Under a pool cleaner's drive tubes hangs a flexible strap. It keeps steps from catching the tubes and carries three small ballast balls that the owner slides along it.

Measure along the line midway between the tubes. The lower anchor is 50 mm beneath the line and the upper one 46.5 mm beneath it. Both have slots 13.2 × 4.1 mm, entered from between the anchors, with side windows 4.6 mm long. Each window lies between two ribs about 5 mm apart, which reach 16 mm from the strap's middle. The faces to catch on are at 61.3 and 538.2 mm, and the slots leave 10 mm beyond each for the strap's tip.

The balls' mouths are 12.4 × 3.9 mm and should grip the strap's edges. Between the anchors the strap must bow to at least 150 mm below the line.

It sees 30 N when it meets a step, plus sun and chlorinated water. The owner fits and frees it without tools. 40,000 a year.

It must flex, grip the balls and stand water for years, which points to a polyether TPU. I mould it in the bow in which it hangs, about 180 mm below the line, so it holds that shape without loading its anchors.

The section is 13 × 4 mm: it fits the slots, and the balls squeeze its edges by 0.3 mm each, so they stay where a hand leaves them.

Each end has a barb on both sides, 1.7 mm proud, that clicks into the anchor's windows. Between the barbs runs an eye 5.6 mm wide, which lets them close as the end goes in, or when pressed from both sides. The eye is closed at the tip, so a pull cannot fold the two sides apart.

To free the strap, finger and thumb must reach the barbs. Their tips are 8.2 mm from its middle, so between full ribs they lie nearly 8 mm down and must go in another 1.6 mm, and no finger enters a 5 mm gap. I therefore ask the designers of the valve body and the manifold, which carry the lower and the upper anchor, for two cuts on each side of the strap. From the catch face to the strap's tip, 10 mm, the side wall and the end rib are cut back to 5 mm from the strap's middle. From the catch face the other way to the next rib, about 8 mm, the wall and the rib at that face are trimmed to 8.2 mm, level with the barbs' tips.

A finger then has 18 mm along the strap and can press the barb in past the wall's edge. The wall left there is 1.6 mm thick, and the barb still catches on all of it. Without these cuts a hand cannot free the strap. The model holds only the strap, whose barbs and eye stay the same for them.

Beside the eye about 26 mm² remains, and 30 N gives 1.1 MPa. The barbs' hold when wet still has to be tested.

The model, in CadQuery:

```python
"""Weight strap."""

import math

import cadquery as cq

CORE_DRAFT = 0.6
SLIP = 0.15
STRAP_WIDE, STRAP_THICK, STRAP_RISE = 13, 4, 46.5
BARB, STRAP_TAIL, EYE_WIDE, EYE_FROM, EYE_TO = 1.7, 10, 5.6, 3.2, 24  # from the strap's tip
RIB_PITCH = 8
CATCH_WINDOW = 4.6
HEEL_RIBS_AT = 55
MANIFOLD_RIBS_AT = 528.5
HEEL_RISE = -50
WEIGHT_STRAP_BENDS = [(84, HEEL_RISE, 22), (225, -151, 380), (458, -207, 120), (487, -STRAP_RISE, 40)]


def bent_line(start, bends, end):
    """Straights joined by arcs: each bend is a corner and its radius."""
    line = cq.Workplane("XY").moveTo(*start)
    for before, (x, y, radius), after in zip([start, *bends], bends, [*bends[1:], end]):
        corner = cq.Vector(x, y)
        back = (cq.Vector(*before[:2]) - corner).normalized()
        ahead = (cq.Vector(*after[:2]) - corner).normalized()
        setback = radius / math.tan(back.getAngle(ahead) / 2)
        arc_from, arc_to = corner + back * setback, corner + ahead * setback
        line = line.lineTo(arc_from.x, arc_from.y).tangentArcPoint((arc_to.x, arc_to.y), relative=False)
    return line.lineTo(*end).wire().val()


def catch_at(ribs_at, way):
    """The station at which a strap's barbs catch, behind the middle rib of an anchor that it enters that way."""
    return ribs_at + RIB_PITCH + way * (RIB_PITCH - CATCH_WINDOW) / 2


STRAP_START = catch_at(HEEL_RIBS_AT, -1) - STRAP_TAIL
STRAP_END = catch_at(MANIFOLD_RIBS_AT, 1) + STRAP_TAIL


def strap_eye(flat, run_on=1):
    """The eye in a strap's end. Its barbed sides are joined at the tip, so a pull doesn't fold them; pressing both in lets go"""
    return (
        cq.Workplane(flat)
        .workplane(offset=-STRAP_THICK)
        .center((EYE_FROM + EYE_TO) / 2, 0)
        .slot2D(EYE_TO - EYE_FROM, EYE_WIDE - 0.1)
        .extrude(1.5 * STRAP_THICK + run_on, taper=-CORE_DRAFT)
    )


line = bent_line((STRAP_START, HEEL_RISE), WEIGHT_STRAP_BENDS, (STRAP_END, -STRAP_RISE))

# A strap is moulded in the curve that it hangs in
half, edge = STRAP_WIDE / 2, STRAP_THICK / 2 - 0.2
side = [(edge - 0.7, -half), (edge, -half + 0.7), (STRAP_THICK / 2, 0), (edge, half - 0.7), (edge - 0.7, half)]
catch, toe = STRAP_TAIL - SLIP, STRAP_TAIL - CATCH_WINDOW - 0.3
barb = [(toe, half - 1), (toe, half - 0.1), (catch - 0.6, half + BARB), (catch, half + BARB), (catch, half - 1)]
tip_corner = [(-1, half - 1.8), (2.5, half + 0.3), (-1, half + 0.3)]

band = (
    cq.Workplane("YZ", origin=(STRAP_START, HEEL_RISE, 0))
    .polyline(side + [(-y, z) for y, z in side[::-1]])
    .close()
    .sweep(line)
)
for x, y, way in ((STRAP_START, HEEL_RISE, 1), (STRAP_END, -STRAP_RISE, -1)):
    # x runs into the strap
    flat = cq.Plane(origin=(x, y, 0), xDir=(way, 0, 0), normal=(0, 1, 0))
    for up in (1, -1):
        band = band.union(
            cq.Workplane(flat).polyline([(run, up * z) for run, z in barb]).close().extrude(edge - 0.1, both=True)
        )
        band = band.cut(
            cq.Workplane(flat).polyline([(run, up * z) for run, z in tip_corner]).close().extrude(STRAP_THICK, both=True)
        )
    band = band.cut(strap_eye(flat))

result = band
```
